Design the screw that drives a wafer lift's 3/8-8 Acme plastic nut, 300 a year, running dry in a clean room at 190 rpm with up to 610 N of thrust either way and 0.57 N·m. Heights are from the underside of the deck that holds it: a bearing of 10 mm bore and 7 mm width stands from 1 to 8 mm on a lip with a 17 mm hole, an M8 × 0.5 lock nut 2.7 mm thick clamps its inner ring from above, and a coupling hub of 6 mm bore with one M3 set screw sits from 22.9 to 29.3 mm. The nut, bored 7 mm with a thread 9.8 mm across its roots, works below the deck, from just under it down to -57.8 mm, and nothing supports the lower end.

One bearing takes thrust both ways, so its inner ring is clamped between a collar on the screw and the lock nut. The collar is 12.5 mm across and 1 mm high, and turns inside the lip's 17 mm hole.

The piece is turned from 303 stainless, which cuts a clean Acme thread and needs no plating. Centre holes at both ends let the tailstock carry the thread while it is cut.

- **Thread:** it reaches 61 mm below the deck, 3 mm past the nut's lowest point. Under the collar it ends in a neck of 6.4 mm, just below the root, so the tool runs out freely. The 6.6 mm root clears the nut's 7 mm bore by 0.2 mm a side, but would jam in a standard nut, which is bored 6.35 mm. At 610 N and 0.57 N·m the neck sees 19 N/mm² along its axis and 11 in shear.
- **Journal:** ground to 10.004 mm for a light press, with an undercut at the collar so the ring seats squarely.
- **Upper end:** M8 × 0.5 up to 11.4 mm, then 5.97 mm for the coupling, with a flat 7 mm long under its set screw.

The part in CadQuery (millimetres):

```python
"""Lead screw."""

import math
import cadquery as cq

LEAD_IN = 0.3
JOURNAL_PRESS = 0.004
SCREW_D = 9.525
SCREW_ROOT = 6.6
LEAD = 3.175
FLANK = 29
SCREW_GROOVE = 1.25
THREAD_L = 61
SHAFT_END_D = 5.97
SHAFT_FLAT = 2.5
FLAT_L = 7
JOURNAL_L = 29.5
RUN_OUT_D, RUN_OUT_L = 6.4, 5.4
UNDERCUT_W, UNDERCUT_DEPTH = 0.8, 0.15  # at the collar, where the ground journal starts
CENTRE_DEPTH = 1.8  # centre holes
CENTRE_R = CENTRE_DEPTH * math.tan(math.radians(30))
THRUST_BORE = 10
THRUST_W = 7
THRUST_LIP = 1
THRUST_SHOULDER = 12.5
THRUST_TOP = THRUST_LIP + THRUST_W
THRUST_JOURNAL = THRUST_BORE + JOURNAL_PRESS
LOCK_THREAD = 8
LOCK_END = 11.4
LOCK_RELIEF_D = 7.2
LOCK_RELIEF_W = 1.1


def half_section(*corners):
    """The (radius, z) section of a turned piece."""
    return cq.Workplane("XZ").polyline(corners).close()


def acme_groove(floor_r, mouth_r, floor_w, turns):
    """A right-handed Acme groove, which starts on +x at z = 0."""
    mouth_w = floor_w + 2 * abs(mouth_r - floor_r) * math.tan(math.radians(FLANK / 2))
    helix = cq.Wire.makeHelix(LEAD, turns * LEAD, floor_r)
    return (
        cq.Workplane("XZ")
        .polyline([(floor_r, -floor_w / 2), (mouth_r, -mouth_w / 2), (mouth_r, mouth_w / 2), (floor_r, floor_w / 2)])
        .close()
        .sweep(cq.Workplane(obj=helix), isFrenet=True)
    )


r, neck, collar, seat, relief, thread, end = (d / 2 for d in (SCREW_D, RUN_OUT_D, THRUST_SHOULDER, THRUST_JOURNAL, LOCK_RELIEF_D, LOCK_THREAD, SHAFT_END_D))
undercut, seat_low, seat_high = THRUST_BORE / 2 - UNDERCUT_DEPTH, THRUST_LIP + UNDERCUT_W, THRUST_TOP - LOCK_RELIEF_W
turns = math.ceil(THREAD_L / LEAD) - 1
groove = acme_groove(SCREW_ROOT / 2, r + 0.2, SCREW_GROOVE, turns).translate((0, 0, -(turns + 1) * LEAD))

screw = (
    half_section((0, CENTRE_DEPTH - THREAD_L), (CENTRE_R, -THREAD_L), (r - 1, -THREAD_L), (r, 1 - THREAD_L), (r, -RUN_OUT_L), (0, -RUN_OUT_L))
    .revolve(360, (0, 0), (0, 1))
    .cut(groove)
)

journal = half_section(
    (0, -RUN_OUT_L), (neck, -RUN_OUT_L), (neck, 0), (collar, 0), (collar, THRUST_LIP), (undercut, THRUST_LIP), (undercut, seat_low), (seat, seat_low),
    (seat, seat_high - LEAD_IN), (seat - LEAD_IN, seat_high), (relief, seat_high), (relief, THRUST_TOP), (thread, THRUST_TOP), (thread, LOCK_END - 0.4), (thread - 0.4, LOCK_END),
    (end, LOCK_END), (end, JOURNAL_L - 0.5), (end - 0.5, JOURNAL_L), (CENTRE_R, JOURNAL_L), (0, JOURNAL_L - CENTRE_DEPTH),
).revolve(360, (0, 0), (0, 1))

flat = (
    cq.Workplane("YZ")
    .workplane(offset=SHAFT_FLAT)
    .center(0, JOURNAL_L - FLAT_L / 2)
    .rect(2 * seat, FLAT_L)
    .extrude(1)
)

result = screw.union(journal).cut(flat)
```
